- Beam across the front of a band saw's sinking frame. It carries the rail on which the band's two guide arms are set.
- Datum: x from the left cheek's outer face; z from the top of 400 mm high stock at the end of the cut, which the beam must pass over.
- Cheeks: two upright plates of 15 mm, at x 0 to 15 and 866 to 881; the beam crosses their front edges. Between them, a level 8 mm plate meets its back at z 3 to 11.
- Rail, on the beam's front: x 16 to 856, z 8 to 138. Ten M10 screws reach 20 mm into the beam, at x 56, 246, 436, 626 and 816, z 41 and 105.
- Lamp: M10 stud, 14 mm long, from above at x 301.
- Load: the frame's whole weight, 6.5 kN, may rest on the band and push the rail upward at any x. The band runs 55 mm in front of the beam, with its middle at z -384.
- Squareness of cut depends on it. Coolant and chips.
- 300 a year.

The arms hang from this beam, so its stiffness shows in the cut. It is a solid flat bar on edge, 881 x 190 x 25 mm, sawn from S235 and welded to both cheeks and the level plate between them.

With 6.5 kN in the middle of the 851 mm between the cheeks, the bending moment is 1.38 kN m. Through a pair of screw holes the section modulus is about 137,000 mm³, which gives 10 N/mm². The sag is only 6500 x 851³ / (48 x 210,000 x 14.3 million) = 0.03 mm.

Twist counts for more. The band runs 67.5 mm in front of the bar's middle, so the same load turns the bar with 439 N m, half of it toward each cheek. With a torsion constant of 0.91 million mm⁴, the bar alone twists by 219,000 x 425 / (81,000 x 0.91 million) = 0.0013 rad. At the band, 390 mm under the level plate, that is 0.5 mm forward. The rail and the plate lessen this, but for a square cut the feed must keep most of the frame's weight off the band.

The lower edge passes 3 mm over the tallest stock. This is little, but every millimetre more would raise the frame.

The 25 mm thickness takes the full 20 mm of the rail screws; their threads go right through, so no chips stay in blind holes. Welding warps the bar, so it is sawn from 30 mm plate, and its whole front is faced to 25 mm and tapped after the frame has been stress-relieved.

The model, in build123d:

```python
"""Guide beam, in the saw's own axes: the brief's x 0 is at x -296 and its z 0 at z 1297; the front faces +y."""

from build123d import *

X, Y, Z = Vector(1, 0, 0), Vector(0, 1, 0), Vector(0, 0, 1)
CUT = Mode.SUBTRACT


def about(size, middle=0):
    """The two ends of a size that is centred on middle."""
    return middle - size / 2, middle + size / 2


def grid(xs, ys, zs):
    """Every point that the given values of x, y and z make."""
    xs, ys, zs = (v if isinstance(v, (list, tuple, range)) else [v] for v in (xs, ys, zs))
    return [Vector(x, y, z) for x in xs for y in ys for z in zs]


def at(point, way=Z, across=None):
    """The place of a piece whose z points along way and whose x points across."""
    return Plane(point, across or (Y if abs(way.X) > 0.9 else X), way).location


COLUMN_X = (-386, 469)
PLATE_T = 15
SLEEVE = 180
SLEEVE_X = about(SLEEVE, COLUMN_X[0])
LEFT_CHEEK_X, RIGHT_CHEEK_X = (SLEEVE_X[1], SLEEVE_X[1] + PLATE_T), (570, 570 + PLATE_T)
GUIDE_BEAM_Y, GUIDE_BEAM_Z = (85, 110), (1300, 1490)  # passes over stock of 400 at the end of the cut
RAIL_Y = (GUIDE_BEAM_Y[1], 135)
RAIL_HOLES = grid(range(-240, 521, 190), RAIL_Y[1], (1338, 1402))
LAMP = Vector(5, sum(GUIDE_BEAM_Y) / 2, GUIDE_BEAM_Z[1])


def block(x, y, z, mode=Mode.ADD):
    with Locations((min(x), min(y), min(z))):
        Box(*(abs(b - a) for a, b in (x, y, z)), align=Align.MIN, mode=mode)


def rods(d, starts, way, length, mode=Mode.ADD):
    with Locations(*[at(p, way) for p in starts]):
        Cylinder(d / 2, length, align=(Align.CENTER, Align.CENTER, Align.MIN), mode=mode)


def holes(d, starts, way, depth):
    rods(d, starts, way, depth, CUT)


def hole(d, start, way, depth):
    rods(d, [start], way, depth, CUT)


with BuildPart() as p:
    block((LEFT_CHEEK_X[0], RIGHT_CHEEK_X[1]), GUIDE_BEAM_Y, GUIDE_BEAM_Z)
    holes(10, RAIL_HOLES, -Y, 50)
    hole(10, LAMP, -Z, 20)

result = p.part
```
